A patient's foot rests on a sole plate that swings about the ankle axis of an exercise machine. This arm joins the plate to the driven hub, from the side between the legs only.

Datum: the ankle axis at the machine's mid-plane; y outward, x to the toes, z up the shin.

- **Hub:** its face is at y = 59, with a 24.9 mm spigot, 3 mm long, and four M5 threads on a 36 mm circle at 45°.
- **Sole plate:** 4 mm thick, underside at z = -77, centred on y = 135. It accepts countersunk M5 screws.
- **Room under the plate:** x = -11 to 41, down to z = -95, out to y = 175.
- **Stem wall:** 52 mm from the mid-plane beside the axis, leaning out 3° towards the seam. The gap to its flat part must stay under 8 mm, so that no finger enters.

Worst load: 17 N m about the axis together with 155 N square to the sole. Quantity 250 a year.

The load twists and bends whatever lies under the foot, so I size that leg first. At 47 mm wide and 6 mm thick, 17 N m gives 33 MPa of shear. The 155 N acts 61 mm from the end of the bend and adds 34 MPa, which together make 66 MPa. 5052-H32 yields near 190, and it bends well at this thickness.

So the arm is one laser-cut blank with a single bend of 9 mm inside radius, 1.5 times the sheet. The upright stands flat against the hub, its inner face at y = 59, which leaves 7 mm to the stem beside the axis.

Its eye has a 24 mm radius, a 25 mm hole for the spigot and four 5.5 mm holes. Tangents lead from it forward to the leg, which runs from x = -8 to 39 and out to y = 167. Four M5 threads in the leg, 27 x 44 mm apart, take the sole plate's screws through the full 6 mm. Black powder coat covers it, but the 25 mm hole and the threads are masked: a coat of 0.07 mm would close the hole to 24.86 mm, and the spigot has 24.9 mm.

The model, in CadQuery:

```python
"""Near arm. Here the ankle axis lies at x = 22 and z = 45, and y = 0 is the machine's mid-plane; the arm reaches towards -y, which is the brief's outward."""

from math import asin, atan2, cos, degrees, hypot, radians, sin
import cadquery as cq

ANKLE_AT = (22, 45)  # the ankle axis, x and z
FOOT_Y = 135
SEAM_Z = -28
HUB_PCD = 36
HUB_SPIGOT = 24.9
ARM_Y, ARM_T, ARM_BEND, ARM_R, ARM_FROM, ARM_TO, ARM_REACH = 59, 6, 9, 24, 14, 61, 167  # an arm sweeps less than 8 from the stem's wall, so no finger gets between
ARM_BOLT_X, ARM_BOLT_Y = (24, 51), 22
PLATE_T = 4


def tangent(a, b):
    """Heading and length of the straight from circle a to circle b, each (x, y, radius); a radius is positive if passed turning left."""
    apart = hypot(b[0] - a[0], b[1] - a[1])
    lean = asin((a[2] - b[2]) / apart)
    return degrees(atan2(b[1] - a[1], b[0] - a[0]) + lean), apart * cos(lean)


def eye(angle):
    """Point on the arm's round end, in x and z."""
    return ANKLE_AT[0] + ARM_R * cos(radians(angle)), ANKLE_AT[1] + ARM_R * sin(radians(angle))


PLATE_Z = SEAM_Z - PLATE_T
ARM_Z = PLATE_Z - ARM_T

ARM_BOLTS = [(x, side * ARM_BOLT_Y) for x in ARM_BOLT_X for side in (-1, 1)]
side = -1

# Upright and leg in y and z
top = ANKLE_AT[1] + ARM_R + 1
bend_y = side * (ARM_Y + ARM_T + ARM_BEND)
bend_z = PLATE_Z - ARM_T + ARM_T + ARM_BEND
strip = (
    cq.Workplane("YZ")
    .moveTo(side * ARM_Y, top)
    .lineTo(side * ARM_Y, bend_z)
    .tangentArcPoint((bend_y, ARM_Z), relative=False)
    .lineTo(side * ARM_REACH, ARM_Z)
    .lineTo(side * ARM_REACH, PLATE_Z)
    .lineTo(bend_y, PLATE_Z)
    .tangentArcPoint((side * (ARM_Y + ARM_T), bend_z), relative=False)
    .lineTo(side * (ARM_Y + ARM_T), top)
    .close()
    .extrude(ARM_TO + 1, both=True)
)

# Outline in x and z, with the hub's spigot and bolt holes
knee = PLATE_Z + ARM_BEND + 1
front, _ = tangent((ARM_TO, knee, 0), (*ANKLE_AT, ARM_R))
rear, _ = tangent((*ANKLE_AT, ARM_R), (ARM_FROM, knee, 0))
outline = (
    cq.Workplane("XZ")
    .moveTo(ARM_FROM, knee)
    .lineTo(ARM_FROM, ARM_Z - 1)
    .lineTo(ARM_TO, ARM_Z - 1)
    .lineTo(ARM_TO, knee)
    .lineTo(*eye(front - 90))
    .threePointArc(eye(front - 90 + (rear - front) % 360 / 2), eye(rear - 90))
    .close()
    .center(*ANKLE_AT)
    .circle(round(HUB_SPIGOT) / 2)
    .polarArray(HUB_PCD / 2, 45, 360, 4)
    .circle(5.5 / 2)
    .extrude(ARM_REACH + 1, both=True)
)

result = (
    strip.intersect(outline)
    .copyWorkplane(cq.Workplane("XY", origin=(0, 0, PLATE_Z)))
    .pushPoints([(x, side * FOOT_Y + y) for x, y in ARM_BOLTS])
    .hole(5)
)
```
